- This piece holds one motor of a small quadcopter out from the hub. All four positions use the same piece.
- Datum: craft centre, x along the arm.
- Root: two M3 screws at x = 42.5, y = ±5.5 mm, between hexagon spacers 5.5 mm across flats.
- Outer support: one M3 screw at x = 97.5 mm, with a foot below. A strip 6 mm above is tied on here and at the root.
- Motor: axis at x = 120 mm, base 20 mm across. M2 threads lie on two crossed diagonals at 45 degrees to x, one pair 12 mm apart and the other 16. M2 x 4 screws enter from below; the base is 2.5 mm thick. A turning shaft end with a 4 mm clip reaches 0.7 mm below the base.
- Battery: 34 mm wide, slides past the root along a line through the centre at 45 degrees to x, on either side depending on the position.
- Load: 2 N upward at the motor, plus hard landings.
- 80 a year.

Thrust bends the arm most at its root screws: 2 N x 77.5 mm = 155 N mm. In 1.5 mm phenolic laminate, with 13.2 mm left between and beside the holes, that is 31 MPa even without help from the strip above. The laminate stands roughly 100 MPa. It is soft, though, so stiffness depends on the strip. The thickness also lets an M2 x 4 screw fill the motor's 2.5 mm thread without standing out.

The arm is routed flat. A 30 mm round pad supports the motor, and one arc per side narrows it to a 16 mm waist, then widens it to about 21 mm at the root. A 6 mm hole clears the shaft clip.

The root end is symmetrical, so one piece serves every position. Each side has a flat at 45 degrees, 18.2 mm from the battery's centreline, which leaves 1.2 mm of play. A 20 degree lead-in and rounded corners guide the battery in.

The part in OpenSCAD (millimetres):

```openscad
// Arm.

$fn = 96;

MOTOR_R = 120;
PLATE = 1.5;
M3_CLEAR = 3.2;
ROOT_R = 42.5;
ROOT_PITCH = 11;
TIP_R = 97.5;
PAD_D = 30;
WAIST_R = 68;
WAIST_W = 16;
// the root guides the pack by a flat and a shallow lead-in
ARM_ROOT_R = 36.5;
ARM_ROOT_END_R = 32.5;
ARM_LEAD_IN = 20;
CLIP_HOLE_D = 6;
M2_CLEAR = 2.2;
MOTOR_PITCHES = [12, 16];  // crossed hole pairs of an 1804 motor base
DECK_NOTCH_R = 2.5;
eps = 0.01;

ROOT_PAIR = [[ROOT_R, -ROOT_PITCH / 2], [ROOT_R, ROOT_PITCH / 2]];

run = MOTOR_R - WAIST_R;
pad_r = PAD_D / 2;
waist = WAIST_W / 2;
side_r = (run^2 + waist^2 - pad_r^2) / (2 * (pad_r - waist));  // each side is one arc, tangent to the pad
side_y = waist + side_r;
blend_a = atan2(side_y, -run);
root_a = -90 - asin((WAIST_R - ARM_ROOT_R) / side_r);
root = side_y - sqrt(side_r^2 - (WAIST_R - ARM_ROOT_R)^2);
point = root - (ARM_ROOT_R - ARM_ROOT_END_R);
apex = ARM_ROOT_END_R - point * tan(45 - ARM_LEAD_IN);

// Points of an arc from angle a0 to a1, both ends included.
function arc(centre, r, a0, a1, steps) =
    [for (i = [0:steps]) let (a = a0 + (a1 - a0) * i / steps)
        centre + r * [cos(a), sin(a)]];

module outline() {
    side = concat(
        [[ARM_ROOT_END_R, point]],
        arc([WAIST_R, side_y], side_r, root_a, blend_a - 180, 48)
    );
    pad = arc([MOTOR_R, 0], pad_r, blend_a, -blend_a, 96);

    offset(r = DECK_NOTCH_R) offset(delta = -DECK_NOTCH_R)
        polygon(concat(
            [[apex, 0]],
            side,
            [for (i = [1:len(pad) - 2]) pad[i]],
            [for (i = [len(side) - 1:-1:0]) [side[i][0], -side[i][1]]]
        ));
}

module hole(d) {
    translate([0, 0, -eps])
        cylinder(d = d, h = PLATE + 2 * eps);
}

module arm() {
    difference() {
        linear_extrude(PLATE) outline();

        for (p = concat(ROOT_PAIR, [[TIP_R, 0]]))
            translate(p) hole(M3_CLEAR);

        translate([MOTOR_R, 0]) {
            hole(CLIP_HOLE_D);
            for (k = [0:3])
                rotate(45 + 90 * k)
                    translate([MOTOR_PITCHES[k % 2] / 2, 0])
                        hole(M2_CLEAR);
        }
    }
}

arm();
```
